At each front corner of a robotic mower sits a closed nose that takes the first knock, up to 190 N straight back, and houses a small magnetic sensor board. A plate of 90 by 51 mm closes it from behind; taking the middle of that plate's front face as datum, its two screw holes lie 15 mm above and below, and the cable hole 36 mm to one side and 2 mm lower. The board, 46 by 18 mm with its long side level, has its front face 6.5 mm ahead of the plate and two holes 11 mm to either side of the middle. Expect wet grass, sun and a yearly need of 120,000.

Polypropylene is tough, cheap and untroubled by water, and it has no effect on a magnetic sensor. Sun makes the plain sort brittle, so the grade must be a dark one with carbon black and a UV stabiliser. The pod is a moulded cup, 91 by 52 mm and 23 mm deep, with 3 mm walls and a broad bevel round its face, so that it glances off what it meets.

The knock should not travel through the board. Two screw bosses run from the face right back to the plate. Even without the rim's help they carry 190 N on about 2 × 48 mm², which is 2 MPa.

A recess 5 mm deep in the middle of the face brings the wall closer to the board. Its two posts are then only 8.5 mm long. All bosses and pilot holes point to the open rear, and the two drains in the lower bevel run the same way, so a plain two-part mould makes the pod. It is the same to left and right, and one moulding serves both corners, fitted with its drains down.

The pod does not keep water out: its rim meets the plate without a seal, and water can follow the cable in. The two drains, 4 mm wide, let it out again. Without them it could rise to the cable hole, whose middle is 7 mm above the board's lower edge, and a coating is no cure for standing water. Against the damp that remains, the board's designer is asked to coat the board and its solder joints with acrylic lacquer, 0.03 to 0.13 mm thick, before they are fitted.

The model, in OpenSCAD:

```openscad
// Pod. The origin is the middle of its face's plane, 23 mm ahead of the plate; z runs to the rear, x down and y level.

$fn = 96;
eps = 0.01;

WALL = 3;
BOSS_D = 8.4;
PILOT_D = 3.1;
SMALL_BOSS_D = 6.2;
SMALL_PILOT_D = 2.3;
POD_SIZE = [52, 91, 15];  // height, width, corner radius
POD_DEPTH = 23;
POD_CHAMFER = 5;
POD_RECESS = [18, 44, 7, 5];  // height, width, corner radius, depth
POD_SCREWS = [[-15, 0], [15, 0]];
POD_BOARD = 16.5;
POD_DRAINS = [[20.5, 28]];  // through the lower bevel, at the lowest place inside
POD_DRAIN_D = 4;
HALL_HOLES = [[0, 11]];

post = POD_BOARD - POD_RECESS[3] - WALL + 0.5;

function lean(height, draft) = abs(height) * tan(draft);

// Each point on the left and on the right side.
function pairs(points) = [for (p = points, side = [-1, 1]) [p[0], side * p[1]]];

// A convex solid through the rounded rectangle at each [height, inset].
module tapered(size, levels) {
    r = size[2];
    hull()
        for (i = [-1, 1], j = [-1, 1], k = [1 : len(levels) - 1])
            translate([i * (size[0] / 2 - r), j * (size[1] / 2 - r), levels[k - 1][0]])
                cylinder(
                    h = levels[k][0] - levels[k - 1][0],
                    r1 = r - levels[k - 1][1],
                    r2 = r - levels[k][1]
                );
}

// z runs from the pod's face to the rear.
module pod_form(wall) {
    depth = POD_RECESS[3] + wall;
    difference() {
        tapered(POD_SIZE, [
            [wall, POD_CHAMFER + 0.4 * wall],
            [POD_CHAMFER + 0.4 * wall, wall + 0.4],
            [POD_DEPTH + wall, wall]
        ]);
        tapered(POD_RECESS, [[-1, -wall], [depth, lean(depth + 1, 3) - wall]]);
    }
}

// A round post that ends at z = 0 and grows toward its root below.
module boss(length, d = BOSS_D) {
    translate([0, 0, -length])
        cylinder(h = length, r1 = d / 2 + lean(length, 0.6), r2 = d / 2);
}

// A screw hole from z = 0 down, narrowing with depth.
module pilot(depth, d = PILOT_D) {
    slope = lean(depth, 0.5);
    translate([0, 0, -depth])
        cylinder(h = depth + eps, r1 = (d - slope) / 2, r2 = (d + slope) / 2 + lean(eps, 0.5));
}

module pod() {
    difference() {
        union() {
            difference() {
                pod_form(0);
                pod_form(WALL);
            }
            for (p = POD_SCREWS)
                translate([p[0], p[1], POD_DEPTH]) boss(POD_DEPTH - 1);
            for (p = pairs(HALL_HOLES))
                translate([p[0], p[1], POD_BOARD]) boss(post, SMALL_BOSS_D);
        }
        for (p = POD_SCREWS)
            translate([p[0], p[1], POD_DEPTH]) pilot(POD_DEPTH - WALL);
        for (p = pairs(HALL_HOLES))
            translate([p[0], p[1], POD_BOARD]) pilot(post, SMALL_PILOT_D);
        for (p = pairs(POD_DRAINS))
            translate([p[0], p[1], -1]) cylinder(h = POD_CHAMFER + 3, d = POD_DRAIN_D);
    }
}

pod();
```
